On a truing stand, a wheel turns on its own bearings between two of these, each fixed on the end of an M14 × 2 bolt that is run in by hand. Each must centre a bearing bore of any size from 15 to 35 mm and carry 200 N of wheel weight without turning on its bolt. It has to come off with ordinary hand tools to let wide tyres past. Fully withdrawn, it stops against a flat wall with a 17 mm hole round the bolt; the two walls are 290 mm apart, and a 145 mm wide hub must pass between the parts. The workshop is oily and sometimes damp. Yearly need: 6,000.

A taper touches each bore on a circle and so centres any size. Mine runs from 14 to 37 mm over 21 mm, a little past the bores at both ends. At that slope 200 N of weight pushes back with 200 × 11.5 / 21 = 110 N, which the bolt's thread holds.

Ahead of the taper, a 14 mm pilot 8 mm long enters even the smallest bore and keeps the wheel from dropping while the centre is run in. A point, blunted to 1 mm, finds the hole. The whole cone is 64 mm long, leaving 162 mm between two withdrawn points.

The 25 mm boss is wider than the 17 mm hole and makes the stop. Two flats, 22 mm apart, take a spanner. The M14 hole is 18 mm deep and ends in a 4 mm undercut, so the bolt's tip tightens on the floor and not on the last thread. It is turned from free-cutting 11SMnPb30, then milled and blackened.

The part in OpenSCAD (millimetres):

```openscad
// Centring cone.

$fn = 96;

EDGE = 0.5;  // chamfer on turned pieces
BOLT_D = 14;
CENTRE_D = 37;
CENTRE_BODY = 16;
CENTRE_TAPER = 21;
BOSS_D = 25;
BOSS_L = 11;
PILOT_D = 14;
PILOT_L = 8;
POINT_L = 8;
POINT_D = 1;
// the bolt's tip tightens on the hole's floor, past a thread undercut
BOLT_IN = 18;
UNDERCUT_D = 14.5;
UNDERCUT_L = 4;
// spanner flats, to tighten the cone on its bolt with 30 N m
BOSS_AF = 22;
BOSS_FLAT_L = 10;

eps = 0.01;

// Half section of a centring cone, from its boss to its point.
module centre_outline() {
    body = BOSS_L + CENTRE_BODY;
    pilot = body + CENTRE_TAPER;
    tip = pilot + PILOT_L + POINT_L;
    polygon([
        [0, 0],
        [BOSS_D / 2 - EDGE, 0],
        [BOSS_D / 2, EDGE],
        [BOSS_D / 2, BOSS_L],
        [CENTRE_D / 2 - EDGE, BOSS_L],
        [CENTRE_D / 2, BOSS_L + EDGE],
        [CENTRE_D / 2, body],
        [PILOT_D / 2, pilot],
        [PILOT_D / 2, pilot + PILOT_L],
        [POINT_D / 2, tip],
        [0, tip]
    ]);
}

module cone() {
    rotate_extrude() centre_outline();
}

module bolt_hole() {
    translate([0, 0, -eps])
        cylinder(d = BOLT_D, h = BOLT_IN + eps);  // threaded M14
}

module undercut() {
    translate([0, 0, BOLT_IN - UNDERCUT_L])
        cylinder(d = UNDERCUT_D, h = UNDERCUT_L);
}

module flats() {
    for (side = [-1, 1])
        translate([side * (BOSS_AF + BOSS_D) / 2, 0, (BOSS_FLAT_L - eps) / 2])
            cube([BOSS_D, BOSS_D, BOSS_FLAT_L + eps], center = true);
}

difference() {
    cone();
    bolt_hole();
    undercut();
    flats();
}
```
